Wet parcels drip through an opening in a robot's cover, above its motors and boards. This part must catch the drips and lead them out. Datum: the robot's middle at deck level; y toward the right wheel, z up, in mm.

- Opening: x -135 to 53, y -40 to 126, with a neck ±44.5 wide to y 149. Along the neck's sides two slots, 9 wide, run on to y 171. Its collar, 1.6 thick, hangs to z 102.5.
- Support: flat, at z 100, over x ±50, y 88 to 126, and on a shelf over x -76 to -59, y -6 to 20; open between them. M4 threads at (-68, 4) and (±30, 116). Hinge ears stand 106 apart beside the neck.
- A moving link passes up within x -51 to -23, y 10 to 98. A rubber flap, 52 x 102, centred at (-37, 54), closes round it, with four screws on 40 x 52.
- Flap and clamp plate add 3.3; a moving arm, x -41.7 to -37.7, passes above them at z 110.5, between the screws' heads.
- Right wheel well: x ±44, from y 146 outward, open to the deck. Its walls end at z 70 and need closing above. A 36 axle housing enters at z 40, through a slot in the inner wall that is open at the top, 47.6 wide at z 50 and 49.4 at z 70.
- 2,500 a year.

The wheel well is already open to the deck, so it serves as the drain. The pan is one ABS moulding, because tray, flap seat and well walls together would otherwise be several sealed pieces.

Its 2 mm floor lies on the support and follows the opening's outline, neck included, and runs on to y 174.5. The rim rises to z 105.5, about 1.4 mm outside the cover's collar. The collar ends 0.5 mm above the floor, so drips land inside the rim. Two slots, 30 mm long, at the end of the neck let the water into the wheel well.

The flap's seat stands at z 106, half a millimetre above the rim, so standing water spills over the rim before it reaches the link's opening. That alone would save nothing, as most of the rim also stands above motors and boards. So the rim's end at y 174.5 is lowered to z 104 over x ±44, 1.5 mm below the rest, and water from blocked slots runs over into the wheel well. With flap and plate on it, the seat still leaves about 1 mm under the moving arm.

Walls hang from the floor to z 70 and close the upper wheel well. An apron hangs in the slot above the axle housing and follows its taper: it is 47.4 wide at z 70 and 45.6 at z 50, which leaves 1 mm on each side. An apron only 41 wide would leave about 4 mm on each side open to spray from the wheel.

The part in FreeCAD (millimetres):

```python
"""Splash pan. Catches what falls through the cover's opening and drains it into the right wheel well"""

import math
import FreeCAD as App
import Part
from FreeCAD import Vector

BODY = (245, 180, 115)  # end radius, half width, corner radius
SEAM_Z = 70
ARCH_X = 44
WHEEL_WELL_Y = 146
WELL_X, WELL_Y = (-135, 53), (-40, 126)  # the cover's opening
NECK_X = 44.5
NECK_Y = 149
PAN_T = 2
PAN_RIM = 5.5
SPOUT_Y = 174.5
SPILL_Z = 104  # the rim's lowered end, over the wheel well
LINK_SLOT_X, LINK_SLOT_Y = (-51, -23), (10, 98)
FLAP_AT = (-37, 54)
FLAP = (52, 102)
FLAP_Z = 106
FLAP_PITCH = (40, 52)
TYRE_D = 80
AXLE_Z = TYRE_D / 2
NOSE_D = 36
APRON_W = (47.4, 45.6)  # at its top and foot, 1 mm clear of the slot on each side
CLEAR = {3: 3.4, 4: 4.5, 5: 5.5}
CHEEK_X = 56
FRAME_TOP = 100
PAN_SCREWS = [(-68, 4), (-30, 116), (30, 116)]
Y = Vector(0, 1, 0)
SIDES = (-1, 1)


def tan(degrees):
    return math.tan(math.radians(degrees))


def four(x, y, centre=(0, 0)):
    return [(centre[0] + i * x, centre[1] + j * y) for i in SIDES for j in SIDES]


FLAP_SCREWS = four(FLAP_PITCH[0] / 2, FLAP_PITCH[1] / 2, FLAP_AT)


def patch(xs, ys, radius=0, z=0):
    """A rectangle between two x and two y."""
    (x0, x1), (y0, y1) = sorted(xs), sorted(ys)
    if not radius:
        return Part.makePolygon([Vector(x, y, z) for x, y in ((x0, y0), (x1, y0), (x1, y1), (x0, y1), (x0, y0))])
    corners = [
        (x1 - radius, y0 + radius, 270),
        (x1 - radius, y1 - radius, 0),
        (x0 + radius, y1 - radius, 90),
        (x0 + radius, y0 + radius, 180),
    ]
    arcs = [Part.makeCircle(radius, Vector(x, y, z), Vector(0, 0, 1), a, a + 90) for x, y, a in corners]
    lines = [Part.makeLine(arcs[i - 1].Vertexes[-1].Point, arcs[i].Vertexes[0].Point) for i in range(4)]
    return Part.Wire([edge for pair in zip(lines, arcs) for edge in pair])


def block(xs, ys, zs, draft, radius=0):
    """A block that narrows by its draft from the first z to the second."""
    lean = abs(zs[1] - zs[0]) * tan(draft)
    first = patch(xs, ys, radius, zs[0])
    second = patch((min(xs) + lean, max(xs) - lean), (min(ys) + lean, max(ys) - lean), radius and radius - lean, zs[1])
    return Part.makeLoft([first, second], True, True)


def pegs(places, d, zs, draft):
    """Round bosses or cores, d across at the first z, that narrow toward the second."""
    high = abs(zs[1] - zs[0])
    way = Vector(0, 0, zs[1] - zs[0])
    return [Part.makeCone(d / 2, d / 2 - high * tan(draft), high, Vector(x, y, zs[0]), way) for x, y in places]


def wheel_wells(grow, zs, draft):
    return [block((-ARCH_X - grow, ARCH_X + grow), (s * (WHEEL_WELL_Y - grow), s * 200), zs, draft, 4 + grow) for s in SIDES]


def wider(span, grow):
    return span[0] - grow, span[1] + grow


def well(grow, zs, draft, neck_y=NECK_Y):
    """The cover's opening, with its neck toward the hinge, grown on all sides."""
    return [block(wider(WELL_X, grow), wider(WELL_Y, grow), zs, draft, 6 + grow), block(wider((-NECK_X, NECK_X), grow), (0, neck_y + grow), zs, draft)]


def wheel_guard(s, top):
    """The upper walls of one wheel well, and the apron in the slot above the axle housing"""
    guard = wheel_wells(1.8, (SEAM_Z, top), -0.55)[s > 0]
    guard = guard.cut(wheel_wells(0.2, (SEAM_Z, top + 1), 0.55)[s > 0])
    apron = Part.makeLoft([patch((-w / 2, w / 2), (s * (WHEEL_WELL_Y - 1.8 + lean), s * (WHEEL_WELL_Y - 0.2 - lean)), z=z) for w, lean, z in zip(APRON_W, (0, 0.2), (SEAM_Z, AXLE_Z + 10))], True, True)
    apron = apron.cut(Part.makeCylinder(NOSE_D / 2 + 1.5, 2 * BODY[1], Vector(0, -BODY[1], AXLE_Z), Y))
    return guard, apron


def flap_seat(grow, top):
    return block(*[(middle - size / 2 - grow, middle + size / 2 + grow) for middle, size in zip(FLAP_AT, FLAP)], (top, FRAME_TOP), -3, 4 + grow)


floor, top, (guard, apron) = FRAME_TOP + PAN_T, FRAME_TOP + PAN_RIM, wheel_guard(1, FRAME_TOP)
inside, outside = 3, 3 + PAN_T
pan = guard.common(block((-CHEEK_X, CHEEK_X), (0, SPOUT_Y), (FRAME_TOP, SEAM_Z), 0.55))
pan = pan.multiFuse([apron, *well(outside, (FRAME_TOP, top), 1.5, SPOUT_Y - outside)]).removeSplitter()
pan = pan.cut(well(inside, (floor, top), -1.5, SPOUT_Y - outside)).removeSplitter()
pan = pan.fuse(flap_seat(0, FLAP_Z)).removeSplitter()
pan = pan.cut(flap_seat(-PAN_T, FLAP_Z - PAN_T))
pan = pan.multiFuse(pegs(FLAP_SCREWS, 6, (FLAP_Z - PAN_T, FRAME_TOP - 1), 1)).removeSplitter()
pan = pan.cut(pegs(FLAP_SCREWS, 2.3, (FLAP_Z, FRAME_TOP - 1), 0.5))
pan = pan.cut(pegs(PAN_SCREWS, CLEAR[4], (FRAME_TOP, floor), -1))
pan = pan.cut(block(LINK_SLOT_X, LINK_SLOT_Y, (FLAP_Z - PAN_T, FLAP_Z), -3, 4))
pan = pan.cut([block((s * 4, s * 34), (WHEEL_WELL_Y + 0.5, NECK_Y), (FRAME_TOP, floor), -3, 1) for s in SIDES])
# if the slots are blocked, water spills here into the wheel well
pan = pan.cut(block((-ARCH_X, ARCH_X), (SPOUT_Y - PAN_T - 1, SPOUT_Y + 1), (top + 1, SPILL_Z), 3))

result = pan.removeSplitter()
Part.show(result)
```
